Design the rear half of a drone's camera housing, 100,000 a year, which hangs the camera on its tilt pivot and closes on a front half of 36 x 34 mm with 2.5 mm corners. From the centre of that seam, four 1.4 x 5 mm screws go forward at (±14.8, ±13.8), each through a 2.8 mm locating spigot 0.4 mm high; the camera's circuit board, 33.1 x 22 mm, has its back 7.2 mm ahead and must be pressed forward clear of a chip within 6 mm of its midline. The pivot lies 19.8 mm up and 5.8 behind, a 1.7 mm screw in a fork 3.25 mm wide with a 5 x 1 mm rubber washer, and the tilt must stop at 5 degrees up against a flat plate 4.2 mm above it. A 5.5 mm aerial stands upright against the back, 7 mm to the left, with a thin cable from its foot, and the power wires enter on the left at the seam.

One ABS moulding, painted, has four jobs: lid, hanger, clamp and aerial holder. The shell is 10 mm deep with 1.1 mm walls.

The lug on its roof is 2.9 mm thick at the pivot, to turn in the fork. A recess 0.5 mm deep centres the washer and leaves 0.5 mm of it standing out, to be squeezed. The lug's nose is cut to touch the plate at 5 degrees up, so the stop needs no extra part.

Inside, four angle-shaped posts reach forward to the board near its corners and leave its chip free. They are tied to the side walls, as they are long and thin. Posts that only touched the board wouldn't press it, and if moulded 0.1 mm short they would leave it loose. So they end 0.2 mm short of the board, each with a pointed pip 0.4 mm high on its tip, which the screws crush by 0.2 mm. A post moulded 0.1 mm short still has 0.1 mm of crush.

The screws sit in 3.5 mm wells that bring their heads to 1.4 mm behind the seam, so 5 mm screws reach the front half. Recesses at the feet of the wells take its spigots.

The aerial is pushed through a loop with a 5.25 mm bore, which grips it, and its cable enters by a 2.5 mm hole. Half of a 5.5 mm wire hole lies in the seam.

CAD program (build123d, mm):

```python
"""Camera back."""

import math
from build123d import *

WALL = 0.9
COVER_WALL = 1
CAMERA_WALL = 1.1
DRAFT, BORE_DRAFT = 1, 0.75
CLEAR_D = 1.9
WELL_D = 3.5
SMALL_CLEAR_D = 1.6
DAMPER_Z = -34.8
DAMPER_H = 7.6
PLATE_T = 1.2
LOWER_PLATE_Z = DAMPER_Z - DAMPER_H / 2 - PLATE_T
PIVOT = Vector(15, 0, -44)
LUG_R = 3.5
LUG_T = 3
RING_D = 5
RING_SEAT = 0.55
TILT_UP = 5
CAMERA_L, CAMERA_W, CAMERA_H, CAMERA_DRAFT = 20, 36, 34, 1.5
CAMERA = Plane((-5.8, 0, -19.8), (0, 1, 0), (1, 0, 0))  # the seam of its halves; z points to the rear
CAMERA_SCREWS, CAMERA_SCREW_Z = [(x, y) for x in (-14.8, 14.8) for y in (-13.8, 13.8)], 1.4
CABLE_HOLE_D = 5.5
MODULE_Z, MODULE_T = CAMERA_WALL + WALL - CAMERA_L / 2, 0.8
POST_X, POST_Y, POST_L, POST_W = 11, 9, 4.6, 2.7
MODULE_BACK = MODULE_Z + MODULE_T
PIP_H, PIP_CRUSH = 0.4, 0.2  # the pips on the posts' tips, and how much of their height the screws crush
AERIAL_X = -7
AERIAL_D = 5.5
AERIAL_LOOP = (-2.5, 3.5)
AERIAL_HOLE_Y = -13.7


def tan(angle):
    return math.tan(math.radians(angle))


def peg(at, root, tip, d, draft=DRAFT):
    """A drafted boss or core pin along z, d across at its tip."""
    plane = Plane((*at, root), (0.6, 0.8, 0), (0, 0, tip - root))
    return Solid.make_cone(d / 2 + abs(tip - root) * tan(draft), d / 2, abs(tip - root), plane)


def rod(start, end, d):
    way = Vector(end) - Vector(start)
    return Solid.make_cylinder(d / 2, way.length, Plane(start, z_dir=way))


def rib(xs, ys, root, tip, draft=BORE_DRAFT):
    """A drafted wall along z that spans xs and ys at its tip."""
    grow = 2 * abs(tip - root) * tan(draft)
    return Solid.make_loft([Wire.make_rect(abs(xs[1] - xs[0]) + g, abs(ys[1] - ys[0]) + g, Plane((sum(xs) / 2, sum(ys) / 2, z)))
                            for z, g in ((root, grow), (tip, 0))], ruled=True)


def rounded(length, width, radius, z, x=0, y=0):
    with BuildSketch(Plane((x, y, z))) as outline:
        RectangleRounded(length, width, radius)
    return outline.sketch


def camera_form(side, inset, past=0):
    """One half of the housing: the back for side 1, the front for -1."""
    with BuildPart() as form:
        lean = lambda z: 2 * (inset + z * tan(CAMERA_DRAFT))
        loft([rounded(CAMERA_W - lean(z), CAMERA_H - lean(z), 2.5 - inset, side * z) for z in (-past, CAMERA_L / 2 - inset)], ruled=True)
        fillet(form.edges().group_by(Axis.Z)[-1 if side > 0 else 0], 1.3 - inset)
    return form.part


def camera_corners(side, size):
    """Screw bosses, run fully into the corners of a half."""
    with BuildPart() as corners:
        for x, y in CAMERA_SCREWS:
            loft([rounded(size + 4 + grow, size + 4 + grow, size / 2, side * z, x + math.copysign(2, x), y + math.copysign(2, y)) for z, grow in ((-2, 0), (CAMERA_L / 2, 0.3))], ruled=True)
    return corners.solids()


def cable_hole():
    return rod((-CAMERA_W / 2 - 1, 0, 0), (-CAMERA_W / 2 + 2, 0, 0), CABLE_HOLE_D)


def camera_wells():
    return [peg(at, CAMERA_L / 2 + 1, CAMERA_SCREW_Z, WELL_D, 0.5) for at in CAMERA_SCREWS]


def aerial_loop(d, foot):
    """An arch of width d over the aerial, standing on the height foot."""
    with BuildPart() as loop:
        with BuildSketch(Plane.XZ.offset(-AERIAL_LOOP[1])):
            with Locations((AERIAL_X, (CAMERA_L + AERIAL_D) / 2)):
                Circle(d / 2)
                flank, high = Vector(d / 2, 0).rotate(Axis.Z, 3), (CAMERA_L + AERIAL_D) / 2 - foot
                wide = flank.X + (high + flank.Y) * tan(3)
                Polygon((wide, -high), flank, (-flank.X, flank.Y), (-wide, -high), align=None)
        extrude(amount=AERIAL_LOOP[1] - AERIAL_LOOP[0])
    return loop.part


def module_posts():
    """Four angle ribs, tied to the side walls, end just short of the camera's board and press it with pointed pips."""
    end = MODULE_BACK + PIP_H - PIP_CRUSH
    webs = ((POST_L, CAMERA_WALL, end), (CAMERA_WALL, POST_W, end), (CAMERA_W / 2 - 0.7 - POST_X, CAMERA_WALL, 0.5))
    pips = [peg((sx * (POST_X + CAMERA_WALL / 2), sy * (POST_Y - CAMERA_WALL / 2)), end + 0.1, MODULE_BACK - PIP_CRUSH, 0.1, 30)
            for sx in (-1, 1) for sy in (-1, 1)]  # where the webs of a post meet
    return pips + [rib((sx * POST_X, sx * (POST_X + long)), (sy * POST_Y, sy * (POST_Y - wide)), CAMERA_L / 2 - 0.9, tip, 0.6)
                   for sx in (-1, 1) for sy in (-1, 1) for long, wide, tip in webs]


def lug_hole(reach=LUG_T):
    """The pivot hole, with the recess that centres the friction washer."""
    pivot = CAMERA.to_local_coords(Vector())
    return rod(pivot - (reach, 0, 0), pivot + (LUG_T, 0, 0), CLEAR_D) + rod(pivot - (reach, 0, 0), pivot - (LUG_T / 2 - RING_SEAT, 0, 0), RING_D + 0.1)


pivot = CAMERA.to_local_coords(Vector())
nose = (LOWER_PLATE_Z - PIVOT.Z) * math.hypot(1, tan(TILT_UP)) - pivot.Z * tan(TILT_UP)  # meets the lower plate
with BuildPart() as lug:
    with BuildSketch(Plane.YZ):
        with Locations((pivot.Y, pivot.Z)):
            Circle(LUG_R)
            Polygon((-3.4, -pivot.Z), (nose, -pivot.Z), Vector(LUG_R, 0).rotate(Axis.Z, 3), (0, LUG_R - 0.1), (-3.4, LUG_R - 0.1), align=None)
    extrude(amount=LUG_T, both=True)
    add(rib((0.08 - LUG_T / 2, LUG_T / 2 - 0.08), (0, CAMERA_H), -1, pivot.Z + 3, 0.6), mode=Mode.INTERSECT)
with BuildPart() as back:
    add([camera_form(1, 0), lug.part])
    add(aerial_loop(AERIAL_D + 2 * COVER_WALL, CAMERA_L / 2 - 2))
    add(camera_form(1, CAMERA_WALL, 1).cut(*camera_corners(1, WELL_D + 2 * WALL)), mode=Mode.SUBTRACT)
    add(module_posts())
    add([cable_hole(), aerial_loop(AERIAL_D - 0.25, CAMERA_L / 2 - 2), lug_hole(),
         rod((AERIAL_X, AERIAL_HOLE_Y, 0), (AERIAL_X, AERIAL_HOLE_Y, CAMERA_L), 2.5), *camera_wells(),
         *(rod((*at, 0), (*at, 3), SMALL_CLEAR_D) for at in CAMERA_SCREWS), *(peg(at, -1, 0.5, 3, 5) for at in CAMERA_SCREWS)], mode=Mode.SUBTRACT)

result = back.part
```
